- Purpose: joins the earth side of four surge arresters to two earth wires.
- Datum: base centre; y toward the earth wires, z forward.
- Four spring contacts, each with a base up to 8 mm wide (x), are welded on top at x = ±9, ±27, y = 18.
- Two wire clamps at x = -9 and -27, y = 34.6, press stranded wire up to 35 mm² upward against the bar's underside at z = 18.7. The clamps are 8.3 mm wide inside.
- The bar rests on a floor at z = 6.6. That floor ends at a step at y = 26.5.
- A post, 5.6 x 2.6 mm, passes at x = 0, y = 22.7.
- Worst surge: 50 kA (8/20) from each arrester at once, with only one earth wire connected.
- Clamping force 2.5 to 3.5 kN, backed from above by a separate plate.
- 100,000 a year.

The worst surge puts 200 kA through one tongue, about 560,000 A²s. A tongue of 7.5 x 1.2 mm copper has 7.9 mm² left at its wire grooves and warms by about 45 K, so 1.2 mm stock is enough.

The bar is one stamping in tinned copper ETP. A strip 62 x 9.5 mm carries the contacts. Two tongues rise from it and turn outward over the clamps at z = 18.7. The risers' outer faces stand 0.2 mm inside the floor's step, which stops the bar when a wire is pulled.

A notch, 6.8 mm wide, clears the post and leaves 6.8 x 1.2 mm of copper beside it. Only two arresters' current crosses there.

Three coined grooves, 0.2 mm deep, bite the wire. Every bend has an inner radius of one thickness and crosses both tongues, so the die can form them together.

CAD program (FreeCAD, mm):

```python
"""Earth bar, drawn in place: y toward the earth wires, z forward."""

import FreeCAD as App
import Part
from FreeCAD import Vector

PITCH = 18
POLES = [PITCH * (i - 1.5) for i in range(4)]
EARTHS = POLES[2:]
SCREW_Y = 34.6
SILL = 10.4
ENTRY = (8.3, 8.3)
TROUGH_Z = 6.6
STOP_NOTCH = (6.8, 3.8)
STOP_Y = -22.7
BAR_T, BAR_W, EARTH_FOOT, BAR_EDGE, RISER_Y, TIP_Y = 1.2, 7.5, 14, 23.5, 25.7, 40.8
TONGUE_Z = SILL + ENTRY[1]  # level with the entry's roof
SERRATION, SERRATIONS = (5.5, 0.8, 0.2), [SCREW_Y + 2.7 * i for i in (-1, 0, 1)]
CONTACT_W = 8


def fillet_at(shape, radius, points):
    """Round the edges whose middles are at these points."""
    edges = [e for e in shape.Edges if any(e.CenterOfMass.distanceToPoint(p) < 1e-3 for p in points)]
    return shape.makeFillet(radius, edges)


def make_line_terminal(foot):
    back, front = RISER_Y - BAR_T / 2, RISER_Y + BAR_T / 2
    outline = [
        (foot, TROUGH_Z),
        (front, TROUGH_Z),
        (front, TONGUE_Z),
        (TIP_Y, TONGUE_Z),
        (TIP_Y, TONGUE_Z + BAR_T),
        (back, TONGUE_Z + BAR_T),
        (back, TROUGH_Z + BAR_T),
        (foot, TROUGH_Z + BAR_T),
    ]
    points = [Vector(-BAR_W / 2, y, z) for y, z in outline]
    terminal = Part.Face(Part.makePolygon(points + points[:1])).extrude(Vector(BAR_W, 0, 0))

    # inside, then outside of the two bends
    terminal = fillet_at(terminal, BAR_T, [Vector(0, back, TROUGH_Z + BAR_T), Vector(0, front, TONGUE_Z)])
    terminal = fillet_at(terminal, 2 * BAR_T, [Vector(0, front, TROUGH_Z), Vector(0, back, TONGUE_Z + BAR_T)])

    for y in SERRATIONS:  # coined grooves bite the wire
        corner = Vector(-SERRATION[0] / 2, y - SERRATION[1] / 2, TONGUE_Z)
        terminal = terminal.cut(Part.makeBox(*SERRATION, corner))
    return terminal


bar = Part.makeBox(
    POLES[-1] - POLES[0] + CONTACT_W,
    BAR_EDGE - EARTH_FOOT,
    BAR_T,
    Vector(POLES[0] - CONTACT_W / 2, EARTH_FOOT, TROUGH_Z),
)
notch_corner = Vector(-STOP_NOTCH[0] / 2, -STOP_Y - STOP_NOTCH[1] / 2, TROUGH_Z)
bar = bar.cut(Part.makeBox(*STOP_NOTCH, BAR_T, notch_corner))

terminal = make_line_terminal(EARTH_FOOT)
bar = bar.fuse([terminal.translated(Vector(-x, 0, 0)) for x in EARTHS])

result = bar.removeSplitter()
Part.show(result)
```
